A service robot's upper frame needs a post at each front corner, between its floor plate and a horizontal side rail. 100 a year.

Datum: the plate's top face, on the post's axis.
- The plate is 4 mm thick, with a 5.5 mm hole on the axis, reached from below.
- The rail is 20 mm wide; its underside lies 300 mm above the datum. It has a vertical 5.5 mm hole on the axis, reached from above.
- An electronics tray starts 16 mm behind the axis, 15 mm above the plate.
- A hand on the robot puts up to 150 N down the post. An emergency stop adds 15 N sideways at the rail.
- Indoors, dry.

Both neighbours offer a hole on the axis, so the post only needs a thread in each end. A 20 x 20 mm aluminium profile has a 4.2 mm bore down its core, which takes an M5 thread without drilling. I saw it to 300 mm and tap both ends 16 mm deep.

The sideways load matters more than the 150 N down. If the post had to hold it alone at its foot, that would be 15 N × 300 mm = 4.5 N·m. The post pries about its edge, 10 mm from the screw, so the screw sees 450 N, well within an M5.

The profile matches the rail's width and stays 6 mm clear of the tray. Nothing fastens to its sides, so it has no cross holes.

CAD program (build123d, mm):

```python
"""Front upright."""

from build123d import *

PLATE_T = 4
FLOOR_Z = 284
FLOOR_TOP = FLOOR_Z + PLATE_T
BAR, GROOVE, GROOVE_LIP, GROOVE_DEEP, GROOVE_W, BAR_CORE, END_THREAD = 20, 5, 1.8, 6.35, 11, 4.2, 16
RAIL_SEAT_D, RAIL_SEAT_DEEP = 10, 6.5  # counterbore that lets a rail screw's head down to the profile's core
FRAME_X = 112
FRAME_FRONT = -160
FRAME_BACK = 138
FRONT_RAIL_Y = -138
FRONT_UPRIGHT, REAR_UPRIGHT, LOWER_CROSS, UPPER_CROSS, CROSS_HOLE_IN = 300, 620, 474, 456, 9
RAIL_Z = FLOOR_TOP + FRONT_UPRIGHT + BAR / 2
SIDE_RAIL, FRONT_RAIL = FRAME_BACK - FRAME_FRONT, 2 * FRAME_X - BAR
CLEAR = {3: 3.4, 4: 4.5, 5: 5.5, 6: 6.6, 8: 9}
UP = (0, 0, 1)
AFT = (0, 1, 0)
RIGHT = (1, 0, 0)
SIDES = (-1, 1)
CUT = Mode.SUBTRACT


def at(x=0, y=0, z=0, way=UP, x_dir=None):
    """A place whose z axis points that way."""
    return Plane((x, y, z), x_dir or (AFT if way[0] else RIGHT), way).location


def rod(d, z0, z1, mode=Mode.ADD):
    """Feature: a cylinder on the z axis."""
    with Locations((0, 0, (z0 + z1) / 2)):
        Cylinder(d / 2, abs(z1 - z0), mode=mode)


BARS = {
    "front upright": (FRONT_UPRIGHT, (0, 1), []),
    "rear upright": (REAR_UPRIGHT, (0, 1), [(RAIL_Z - FLOOR_TOP, "y")]),
    "side rail": (SIDE_RAIL, (1,), [(BAR / 2, "y"), (BAR / 2 + FRONT_RAIL_Y - FRAME_FRONT, "x")]),
    "front rail": (FRONT_RAIL, (0, 1), []),
    "lower cross rail": (LOWER_CROSS, (), [(CROSS_HOLE_IN, "x"), (LOWER_CROSS - CROSS_HOLE_IN, "x")]),
    "upper cross rail": (UPPER_CROSS, (), [(CROSS_HOLE_IN, "x"), (UPPER_CROSS - CROSS_HOLE_IN, "x"), *[(UPPER_CROSS / 2 + s * FRAME_X, "y") for s in SIDES]]),
}
SEATED_BARS = ("rear upright", "side rail")  # their first cross hole has the counterbore


def bar_section():
    face, floor, web = BAR / 2, BAR / 2 - GROOVE_DEEP, 1.1
    side = [(face + 1, GROOVE / 2), (face - GROOVE_LIP, GROOVE / 2), (face - GROOVE_LIP, GROOVE_W / 2), (GROOVE_W / 2 + web, GROOVE_W / 2), (floor, floor - web)]
    with BuildSketch() as section:
        RectangleRounded(BAR, BAR, 1.5)
        with PolarLocations(0, 4):
            Polygon(*side, *[(x, -y) for x, y in side[::-1]], align=None, mode=CUT)
        Circle(BAR_CORE / 2, mode=CUT)
    return section.sketch


name = "front upright"

length, tapped, cross = BARS[name]
with BuildPart() as profile:
    extrude(bar_section(), amount=length)
    for end in tapped:
        rod(5, end * length - END_THREAD, end * length + END_THREAD, CUT)
    for z, axis in cross:
        with Locations(at(0, 0, z, RIGHT if axis == "x" else AFT)):
            Cylinder(CLEAR[5] / 2, BAR + 2, mode=CUT)
    if name in SEATED_BARS:
        with Locations(at(0, BAR / 2, cross[0][0], AFT)):
            Cylinder(RAIL_SEAT_D / 2, 2 * RAIL_SEAT_DEEP, mode=CUT)

result = profile.part
```
